Two motor leads, 4.5 and 4 mm thick, enter a robot's wrist through the middle of a spinning belt pulley. Something must hold them on the pulley's axis and keep them from touching it.

Datum: the pulley's axis, and the plane of two machined seats beside it.
- Seats: M4 threads 34 mm from the axis toward the forearm's root, one 26 mm to the left and one 36 mm to the right, seen from the pulley with the root below.
- Pulley: 41.5 mm across, up to 6,000 rpm; its screw heads end 1.85 mm below the seats' plane.
- A cover closes the space 9.3 mm above that plane, or 21.3 mm over the pulley's axis, where the leads turn.
- The leads pass in a nylon bush with a 12 mm spigot, 3 mm long, and a 15 mm collar.
- The wrist turns 135° each way and twists the leads.
- 300 a year.

A flat plate across the pulley's face is the simplest shield. Its main part is a disc of 22 mm radius on the pulley's axis, 1.3 mm larger all round than the pulley, so it keeps a slack lead off the rim. From there the outline runs straight to two rounded ends of 5.5 mm radius, one over each seat.

The 12 mm hole on the axis takes the bush, which saves the leads from a cut edge as they twist. At 3 mm the sheet is as thick as the bush's spigot is long, so nothing stands out toward the pulley and the full 1.85 mm to the screw heads remains. The plate and the bush's collar also fit under the cover.

S235 steel is stiff at this thickness and cheap. The piece is laser-cut, tumbled to take off the burrs and zinc-plated. Two 4.5 mm holes take the screws.

CAD program (CadQuery, mm):

```python
"""Lead guide. The pulley's axis stands at x = 0, y = 640, and the forearm's root lies toward -y. The face at z = 3 lies on the seats, toward the pulley; the one at z = 0 looks to the cover."""

import math
import cadquery as cq

FOREARM_LENGTH = 640
CLEARANCE = {3: 3.4, 4: 4.5, 5: 5.5, 6: 6.6, 8: 9, 10: 11, 12: 13.5, 16: 18}


def polar(radius, angle, centre=(0, 0)):
    return centre[0] + radius * math.cos(math.radians(angle)), centre[1] + radius * math.sin(math.radians(angle))


LEAD_GUIDE_T, LEAD_GUIDE_R, LEAD_GUIDE_SCREWS = 3, 22, [(-26, 606), (36, 606)]  # holds the leads on the pulley's axis, and off the pulley
LINER_BORE = 12


def lobes(circles):
    """The outline that a taut band makes round circles (x, y, r), counter-clockwise."""
    following = circles[1:] + circles[:1]
    runs = []
    for (x, y, a), (u, v, b) in zip(circles, following):
        out = math.atan2(v - y, u - x) - math.acos((a - b) / math.hypot(u - x, v - y))
        runs.append(math.degrees(out))
    x, y, r = circles[0]
    band = cq.Workplane("XY").moveTo(*polar(r, runs[-1], (x, y)))
    for (x, y, a), (u, v, b), before, after in zip(circles, following, runs[-1:] + runs[:-1], runs):
        middle = before + (after - before) % 360 / 2
        band = band.threePointArc(polar(a, middle, (x, y)), polar(a, after, (x, y))).lineTo(*polar(b, after, (u, v)))
    return band.close()


piece = lobes([*[(*at, 5.5) for at in LEAD_GUIDE_SCREWS], (0, FOREARM_LENGTH, LEAD_GUIDE_R)]).extrude(LEAD_GUIDE_T)
screw_holes = cq.Workplane("XY").pushPoints(LEAD_GUIDE_SCREWS).circle(CLEARANCE[4] / 2).extrude(LEAD_GUIDE_T)
liner_hole = cq.Workplane("XY").center(0, FOREARM_LENGTH).circle(LINER_BORE / 2).extrude(LEAD_GUIDE_T)

result = piece.cut(screw_holes).cut(liner_hole)
```
